A robot slide needs a ground plate that joins its rails, screw and motor to a flat machine frame. Datum: x along the slide, y = 0 on the screw's axis.

- Frame: M8 bolts from below at x = -47, 73, 193 and y = ±79.
- Two rail seats, 450 x 35 mm, start at x = -161.5 (y = 79) and -142.5 (y = -79). From each start: M6 screws at 15 mm and every 60 mm, 5 mm dowels at 45 and 405 mm. Each rail's last screw may be left to its seat.
- Two screw supports at x = -97.75 and 257.75: M6 at y = ±32, 6 mm dowels at ±21. Their feet lie 28 mm below the screw's axis.
- Motor bracket at x = -179.25: M5 at y = ±35.5, 4 mm dowels at ±15. Its foot lies 32 mm below the axis.
- Drive force up to 2,100 N along x, and about 5 kN on a screw support if the carriage overruns. Keep it light.
- 120 a year.

Everything on this plate must line up with one screw axis, so all seats and holes should come from one clamping. I mill it from 6061-T6 plate, 525 x 195 x 16 mm. In steel it would weigh about 12 kg instead of 4.

The bracket's foot is 4 mm lower than the supports', so the plate steps down to 12 mm over its last 75 mm. The width covers both rail seats with 1 mm to spare on each side. The front edge is flush with the far seat. The near seat runs 19 mm past it, so its eighth screw has no plate below. The two seats are alike, so each rail gets seven threads here.

All threads go right through. The M6 threads then have the full 16 mm, and the M8 threads can be cut from above although their bolts come from below. The dowel holes for supports and bracket are blind, so the pins can't drop through.

The model, in build123d:

```python
"""Bed."""

import functools
from typing import NamedTuple
from build123d import *

DOWN = (0, 0, -1)
G1_8 = 9.728  # pipe thread G1/8
PITCH = {2.5: 0.45, 3: 0.5, 4: 0.7, 5: 0.8, 6: 1, 8: 1.25, G1_8: 0.907}
TAP_DRILL = {2.5: 2.05, 3: 2.5, 4: 3.3, 5: 4.2, 6: 5, 8: 6.8, G1_8: 8.8}
LEAD_IN = 0.5
PRESSED = -0.02


class Holes(NamedTuple):
    """A pattern of like holes. kind: drill, ream, tap, sink (flat floor) or seat (bored, with a lead-in)."""
    name: str
    kind: str
    d: float
    depth: float
    at: list
    way: tuple = DOWN
    through: bool = False


def grid(xs, ys, zs):
    return [(x, y, z) for z in zs for y in ys for x in xs]


def both(half, middle=0):
    return middle - half, middle + half


BED_X, BED_W = (-236.5, 288.5), 195
BED_STEP_X = -161.5
BED_T, BED_STEP_T = 16, 12
RAIL_PITCH = 60
RAIL_END = 15
RAIL_Y, RAIL_STAGGER = 79, 19
RAIL_STARTS = [(BED_STEP_X, RAIL_Y), (BED_STEP_X + RAIL_STAGGER, -RAIL_Y)]
RAIL_SCREW_X = [RAIL_END + k * RAIL_PITCH for k in range(8)]
SEAT_DOWEL_X = (45, 405)
SUPPORT_L = 22.5
SUPPORT_BOLTS = 64
FAR_SUPPORT_X = 246.5
FIXED_SUPPORT_X = -86.5
SUPPORT_DOWELS, BRACKET_DOWELS = 42, 30  # apart
BRACKET_X = -185
BRACKET_T = 11.5
BRACKET_BOLTS = 71
SUPPORT_MIDDLES = (FIXED_SUPPORT_X - SUPPORT_L / 2, FAR_SUPPORT_X + SUPPORT_L / 2)
BED_HOLES = [
    BED_RAIL_TAPS := Holes("rail screws", "tap", 6, BED_T, [(x + s, y, BED_T) for x, y in RAIL_STARTS for s in RAIL_SCREW_X[:-1]], through=True),
    BED_DOWELS := Holes("seat dowels", "ream", 5 + PRESSED, BED_T, [(x + s, y, BED_T) for x, y in RAIL_STARTS for s in SEAT_DOWEL_X], through=True),
    BED_SUPPORT_TAPS := Holes("supports", "tap", 6, BED_T, grid(SUPPORT_MIDDLES, both(SUPPORT_BOLTS / 2), [BED_T]), through=True),
    BED_SUPPORT_PINS := Holes("support dowels", "ream", 6 + PRESSED, 8, grid(SUPPORT_MIDDLES, both(SUPPORT_DOWELS / 2), [BED_T])),
    BED_BRACKET_PINS := Holes("bracket dowels", "ream", 4 + PRESSED, 7, grid([BRACKET_X + BRACKET_T / 2], both(BRACKET_DOWELS / 2), [BED_STEP_T])),
    BED_BRACKET_TAPS := Holes("motor bracket", "tap", 5, BED_STEP_T, grid([BRACKET_X + BRACKET_T / 2], both(BRACKET_BOLTS / 2), [BED_STEP_T]), through=True),
    Holes("machine bolts", "tap", 8, BED_T, grid((-47, 73, 193), both(RAIL_Y), [BED_T]), through=True),
]
CUT = Mode.SUBTRACT


def slab(xs, ys, zs, mode=Mode.ADD):
    with Locations((min(xs), min(ys), min(zs))):
        Box(*(abs(b - a) for a, b in (xs, ys, zs)), align=Align.MIN, mode=mode)


def turned(profile, mode=Mode.ADD):
    """Revolves a closed list of (diameter, z)."""
    with BuildSketch(Plane.XZ) as half:
        Polygon(*[(d / 2, z) for d, z in profile], align=None)
    revolve(half.sketch, Axis.Z, mode=mode)


@functools.cache
def hole_shape(kind, d, depth, through):
    wall = [(d + 2 * LEAD_IN, 0), (d, LEAD_IN), (d, depth)] if kind == "seat" else [(d, 0), (d, depth)]
    if not through and kind == "tap":
        wall += [(TAP_DRILL[d], depth), (TAP_DRILL[d], depth + 2 * PITCH[d])]
    if not through and kind == "ream":
        wall += [(d - 0.2, depth), (d - 0.2, depth + 1)]
    point = 0 if through or kind in ("sink", "seat") else 0.18 * wall[-1][0]
    with BuildPart() as hole:
        turned([(0, 0), *wall, (0, wall[-1][1] + point)])
    return hole.part


def drill(*patterns):
    for holes in patterns:
        shape = hole_shape(holes.kind, holes.d, holes.depth, holes.through)
        with Locations(*[Plane(p, z_dir=holes.way).location for p in holes.at]):
            add(shape, mode=CUT)


with BuildPart() as bed:
    slab(BED_X, both(BED_W / 2), (0, BED_T))
    slab((BED_X[0], BED_STEP_X), both(BED_W / 2), (BED_STEP_T, BED_T), CUT)
    drill(*BED_HOLES)

result = bed.part
```
